A servo that moves a control surface sits inside a drone's left wing. It has to come out for service together with the lid over it. Design that lid.

Datum: middle of the opening, x forward and square to the control surface's hinge, y outboard along it.

- Opening in the curved upper skin: 101 x 121 mm, corner radius 8.5. Inside it runs a ledge 10.5 mm wide, 1.3 mm below the skin's surface, with screw holes for 2.9 mm tapping screws at x = ±43, y = ±53.
- Servo: lies on its side with its shaft along y, at x = 20, about 17 mm below the surface. The case is 40 x 20 mm, centred at x = 10; mounting holes are on 48 x 10 mm; the flange's inboard face is at y = -20.
- Its arm, 42 mm long, 3 mm thick and tapering from 12 mm wide at the hub to 8 mm at the tip, stands up through the lid at y = -5 and swings about 24° each way.
- Load: 2.5 N m at stall, with up to 65 N along x at the arm's tip, in the plane y = 0.
- Rain, -15 to 40 °C. 150 a year.

The lid follows the wing's curve outside and holds a servo square to the hinge inside. Printing in PA12 joins the two in one piece, so once the arm's tip is freed, lid and servo lift out with four screws.

The rim is 1.3 mm thick, to lie flush on the ledge. Inside the ledge, with 1 mm to spare, the plate thickens to 3 mm for stiffness. The outline is 100 x 120 mm, 0.5 mm clear all round.

Two lugs, 8 mm thick along the shaft, hang each side of the case, with 2.3 mm pilot holes for tapping screws. At stall the torque loads each lug with 2.5 / 0.048 = 52 N. Beside a pilot hole 5.4 x 8 mm is left, so that is 1.2 MPa. The 65 N at the arm's tip also bends each lug at its root, 11 mm above the middle of the screws: 32.5 x 11 x 6 / (8 x 7.7²) = 4.5 MPa. It pulls 20 mm outboard of the lugs' faces, so it twists the servo too: 65 x 20 / 48 = 27 N along the shaft on each lug, and 27 x 11 x 6 / (7.7 x 8²) = 3.6 MPa more. With 52 / (7.7 x 8) = 0.8 MPa from the torque, the root bears about 9 MPa, low for PA12.

The arm's slot is 38 x 6 mm. At the surface the arm moves 17 x tan 24° = 7.6 mm each way, so about 5 mm stays free at each end, and 1.5 mm at each side. Paint covers the outside.

The lid doesn't keep rain out: round the arm about 190 mm² of the slot lies open to the sky, right beside the servo. So I ask three things of the designers of the pieces round it. The servo is to be a sealed one (IP67) of the same size and torque, which fits these lugs as they are. The plug in its lead, which lies on the lower skin under the lid, is to be sealed too; there is room for one 15 mm along x, 40 mm along y and 12 mm high. The wing's lower skin is to get a 5 mm drain hole at the lowest point of this bay, ahead of the lid, in the corner where the main spar meets the next rib inboard, with its middle 8 mm from both. Until all three are in, rain can reach the servo's inside and stand in the wing, so the drone has to be kept out of it.

The model, in build123d:

```python
"""Left servo cover, drawn in its place on the aircraft.

x runs forward, y to the left from the aircraft's middle, z up from the wing's chord plane. The middle of the opening lies at
x = 297, y = 654; the brief's axes are turned 7 degrees from these, so that its x points forward and slightly inboard.
"""

import math
from functools import cache
from build123d import *

LEFT = 1
UPPER = 1
LOWER = -1
X = Vector(1, 0, 0)
Z = Vector(0, 0, 1)
TAPPING_PILOT = 2.3
TAPPING_CLEAR = 3.2
BODY = [(-25, 96, 94, 66, 9, 3.2), (150, 106, 103, 102, 9, 3.2), (200, 109, 106, 112, 9, 3.2), (300, 113, 111, 126, 5.5, 3), (600, 118, 117, 126, 2.8, 2.8),
        (850, 118, 115, 126, 2.5, 2.5), (1050, 111, 111, 121, 2.3, 2.3), (1170, 101, 106, 110, 2.2, 2.2), (1350, 74, 77, 79, 2.1, 2.1),
        (1480, 50, 53, 52, 2, 2), (1603, 21, 21, 21, 2, 2)]
BELLY = BODY[4][3]
RIM = 0.08
SEAM = 0.5
PLAY = 0.2
ROOT_Y = 300
TIP_Y = 1036
ROOT_LE, ROOT_TE, LE_SWEEP, TE_SWEEP = 828, 43, 33, 7
ROOT_HIGH, TIP_HIGH = {UPPER: 47, LOWER: 40}, {UPPER: 14, LOWER: 13}  # no washout
CREST, WEDGE, WEDGE_ANGLE, TE_RADIUS = 0.28, 122, 4.5, 2
FOIL_STEPS = (0, 0.08, 0.18, 0.3, 0.45, 0.62, 0.8, 1, 1.2, 1.4, 1.6, 1.8, 2)
ELEVON_CHORD = 117
ELEVON_DROOP = 6
HORN_Y = 660
HORN_EYE = (0, 46)
HORN_T = 3
SERVO_AT, LONG_ARM, ELEVON_LINK = (112, 5), 42, 112  # the servo bears at most 0.91 of the moment at the control surface's hinge
COVER_AT, COVER_SIZE, COVER_R, COVER_T, COVER_PAD = (92, 5), (100, 120), 8, 1.3, 3
COVER_LEDGE = 10
COVER_SCREW_IN = 7
ARM_SLOT = (38, 6)
SERVO_L = 40
SERVO_W = 20
SERVO_OFFSET = -10
SERVO_FLANGE = (54, 2.5)
SERVO_HOLES = [(SERVO_OFFSET + 24 * a, 5 * b) for a in (-1, 1) for b in (-1, 1)]
ARM_Z = 13.5
ARM_T = 3
SEAT_T = 8
BALL_W = 7
LINK_L = 20
ROD_START = 11
BALL_Z = ARM_Z + ARM_T + BALL_W / 2


def tan(angle):
    return math.tan(math.radians(angle))


def polar(radius, angle):
    return Vector(radius * math.cos(math.radians(angle)), radius * math.sin(math.radians(angle)))


def along(y):
    """The plane of a rib: its x is forward, its y is up."""
    return Plane.XZ.offset(-y)


def facing(point, way, x_dir=None):
    return (Plane(origin=point, x_dir=x_dir, z_dir=way) if x_dir else Plane(origin=point, z_dir=way)).location


def rectangle(x, y, length, width, radius=0):
    with BuildSketch() as sketch:
        with Locations((x, y)):
            RectangleRounded(length, width, radius) if radius else Rectangle(length, width)
    return sketch.sketch


def handed(part, hand):
    """A piece of the left wing as it is, or its mirror image for the right wing."""
    return part if hand == LEFT else mirror(part, Plane.XZ)


def half_face(curves, side, past):
    """The face between half an outline and its chord, or a line that lies past the chord."""
    a, b = curves[0] @ 0, curves[-1] @ 1
    corners = [b, b - Vector(0, side * past), a - Vector(0, side * past), a] if past else [b, a]
    return Face(Wire([*curves, *(Edge.make_line(p, q) for p, q in zip(corners, corners[1:]))]))


def seat(solid, x, y, side=UPPER):
    """The place on a skin over (x, y), with z square to the skin and outward."""
    point, normal = max(solid.find_intersection_points(Axis((x, y, 0), Z)), key=lambda hit: side * hit[0].Z)
    return facing(point, normal, X - normal * normal.X)


def leading(y):
    return ROOT_LE - (y - ROOT_Y) * tan(LE_SWEEP)


def trailing(y):
    return ROOT_TE + (y - ROOT_Y) * tan(TE_SWEEP)


def hinge_line(y, ahead=0.0):
    return trailing(y) + (ELEVON_CHORD + ahead) / math.cos(math.radians(TE_SWEEP))


def wedge_high(distance):
    """Half the thickness of the straight rear part, so far ahead of the trailing edge."""
    return TE_RADIUS + (distance - TE_RADIUS) * tan(WEDGE_ANGLE)


def foil_line(y, side, t):
    """A point (x, height) of the aerofoil, from the leading edge (t = 0) over the crest (1) to the wedge (2)."""
    high = ROOT_HIGH[side] + (TIP_HIGH[side] - ROOT_HIGH[side]) * (y - ROOT_Y) / (TIP_Y - ROOT_Y)
    nose = CREST * (leading(y) - trailing(y))
    if t <= 1:
        return Vector(leading(y) - nose * t * t, high * (1.5 * t - 0.5 * t ** 3))
    u, run = t - 1, leading(y) - nose - trailing(y) - WEDGE
    return Vector(leading(y) - nose - run * u,
                  high + (wedge_high(WEDGE) - high) * u * u * (3 - 2 * u) - run * tan(WEDGE_ANGLE) * u * u * (u - 1))


def foil_point(y, side, t, inset=0.0, swell=0.0, flare=0.0):
    """The same, inset under the skin; at the root fairing it swells, by flare more for each mm inward."""
    point = foil_line(y, side, t)
    way = (foil_line(y, side, min(t + 0.001, 2)) - foil_line(y, side, max(t - 0.001, 0))).normalized()
    out = Vector(way.Y, -way.X) if t else X
    slope = flare - (foil_line(y + 1, side, t) - point).dot(out)
    return point + out * (swell - inset * math.hypot(1, slope))


def foil(y, side, inset=0.0, swell=0.0, flare=0.0, rim=0.0):
    """The upper or lower outline at y: curved front, straight wedge, round trailing edge."""
    points = [foil_point(y, side, t, inset, swell, flare) for t in FOIL_STEPS]
    points = [Vector(points[0].X, side * rim), *(Vector(p.X, side * p.Y) for p in points[1:])]
    run = foil_line(y, side, 1).X - foil_line(y, side, 2).X
    ends = [Vector(0, points[1].Y / FOIL_STEPS[1]), Vector(-run, -side * run * tan(WEDGE_ANGLE))]
    radius = max(TE_RADIUS + swell - inset * math.hypot(1, flare), 0.3)
    centre = Vector(trailing(y) + TE_RADIUS, 0)
    tail = [centre + polar(radius, side * angle) for angle in (90 + WEDGE_ANGLE, 135, 180 - math.degrees(math.asin(rim / radius)))]
    return [Edge.make_spline(points, ends, parameters=list(FOIL_STEPS), scale=False),
            Edge.make_line(points[-1], tail[0]), Edge.make_three_point_arc(*tail)]


@cache
def panel(hand, side, inset=0.0, over=0, past=0):
    """Half an outer wing as a solid."""
    with BuildPart() as part:
        loft([along(hand * y) * half_face(foil(y, side, inset, rim=RIM), side, past) for y in (ROOT_Y + SEAM - over, TIP_Y + over)], ruled=True)
    return part.part


def station(hand):
    """On the hinge line at the horn: x square to the hinge and forward, y along it."""
    return Location((hinge_line(HORN_Y), hand * HORN_Y, 0), (0, 0, -hand * TE_SWEEP))


def cover_plan(hand, grow=0.0):
    return station(hand) * rectangle(COVER_AT[0], hand * COVER_AT[1], *(size + 2 * grow for size in COVER_SIZE), COVER_R + max(grow, 0))


@cache
def cover_seats(hand):
    spots = [station(hand) * Pos(COVER_AT[0] + a * (COVER_SIZE[0] / 2 - COVER_SCREW_IN), hand * (COVER_AT[1] + b * (COVER_SIZE[1] / 2 - COVER_SCREW_IN)))
             for a in (-1, 1) for b in (-1, 1)]
    return [seat(panel(hand, UPPER), spot.position.X, spot.position.Y) for spot in spots]


def wing_layer(plan, top, bottom):
    """The left wing's upper curve within a plan, between two depths under the skin."""
    wing = panel(LEFT, UPPER, 0.0, 0, BELLY)
    with BuildPart() as part:
        extrude(Pos(0, 0, -ROOT_HIGH[UPPER]) * plan, amount=2 * ROOT_HIGH[UPPER])
        add(Pos(0, 0, -top) * wing, mode=Mode.INTERSECT)
        add(Pos(0, 0, -bottom) * wing, mode=Mode.SUBTRACT)
    return part.part


def linkage(pivot, axis, case_way, arm_tip, far_tip):
    """Places of a servo and of all that hangs on its arm; the three points lie in the plane of the ball centres."""
    base, way = pivot - axis * BALL_Z, (far_tip - arm_tip).normalized()
    ends = ((arm_tip, way), (far_tip, -way))
    servo = facing(base, axis, case_way)
    return {"pivot": pivot, "axis": axis, "tips": (arm_tip, far_tip), "servo": servo, "arm": facing(base, axis, arm_tip - pivot),
            "servo screws": [servo * Pos(x, y, SERVO_FLANGE[1]) for x, y in SERVO_HOLES], "arm screw": servo * Pos(0, 0, ARM_Z + ARM_T),
            "links": [facing(tip, axis, inward) for tip, inward in ends],
            "ball screws": [facing(tip + axis * (BALL_W / 2), axis) for tip, _ in ends],
            "nuts": [facing(tip + inward * LINK_L, inward, axis) for tip, inward in ends],
            "rod": facing(arm_tip + way * ROD_START, way)}


def arm_angle(elevon_angle):
    """How far the servo arm leans aft when the elevon hangs down by this angle."""
    eye = Vector(HORN_EYE).rotate(Axis.Z, elevon_angle) - Vector(SERVO_AT)
    opening_angle = math.acos((LONG_ARM ** 2 + eye.length ** 2 - ELEVON_LINK ** 2) / (2 * LONG_ARM * eye.length))
    return math.degrees(math.atan2(eye.Y, eye.X) - opening_angle) - 90


def elevon_linkage(hand):
    def point(flat):
        return (station(hand) * Pos(flat.X, hand * (HORN_T + BALL_W) / 2, flat.Y)).position

    pivot, eye = Vector(SERVO_AT), Vector(HORN_EYE).rotate(Axis.Z, ELEVON_DROOP)
    tip = pivot + polar(LONG_ARM, 90 + arm_angle(ELEVON_DROOP))
    return linkage(point(pivot), polar(1, hand * (90 - TE_SWEEP)), polar(1, -hand * TE_SWEEP), point(tip), point(eye))


hand = LEFT

seats, servo = cover_seats(LEFT), elevon_linkage(LEFT)["servo"]
rim, pad = wing_layer(cover_plan(LEFT), 0, COVER_T), wing_layer(cover_plan(LEFT, -COVER_LEDGE - 1), COVER_T / 2, COVER_PAD)
above = wing_layer(cover_plan(LEFT), -COVER_SIZE[0] / 5, COVER_PAD - 1)
with BuildPart() as part:
    with BuildSketch(Plane(servo)):
        with Locations((SERVO_OFFSET, -4)):
            Rectangle(SERVO_FLANGE[0] + 2, SERVO_W + 8)
            Rectangle(SERVO_L + 3 * PLAY, SERVO_W + 8, mode=Mode.SUBTRACT)
        with Locations(*SERVO_HOLES):
            Circle(TAPPING_PILOT / 2, mode=Mode.SUBTRACT)
    extrude(amount=-SEAT_T)
    with BuildSketch(Plane(servo)):
        with Locations((SERVO_OFFSET, -SERVO_W / 2 - 7)):
            Rectangle(SERVO_FLANGE[0] + 2, 12)
    extrude(amount=-SEAT_T)
    add(above, mode=Mode.SUBTRACT)
    add(pad)
    add(rim)
    with BuildSketch(Plane(station(LEFT))):
        with Locations((SERVO_AT[0], 0)):
            SlotOverall(*ARM_SLOT)
    extrude(amount=LONG_ARM, mode=Mode.SUBTRACT)
    with Locations(*seats):
        Cylinder(TAPPING_CLEAR / 2, 8, mode=Mode.SUBTRACT)

result = handed(part.part, hand)
```
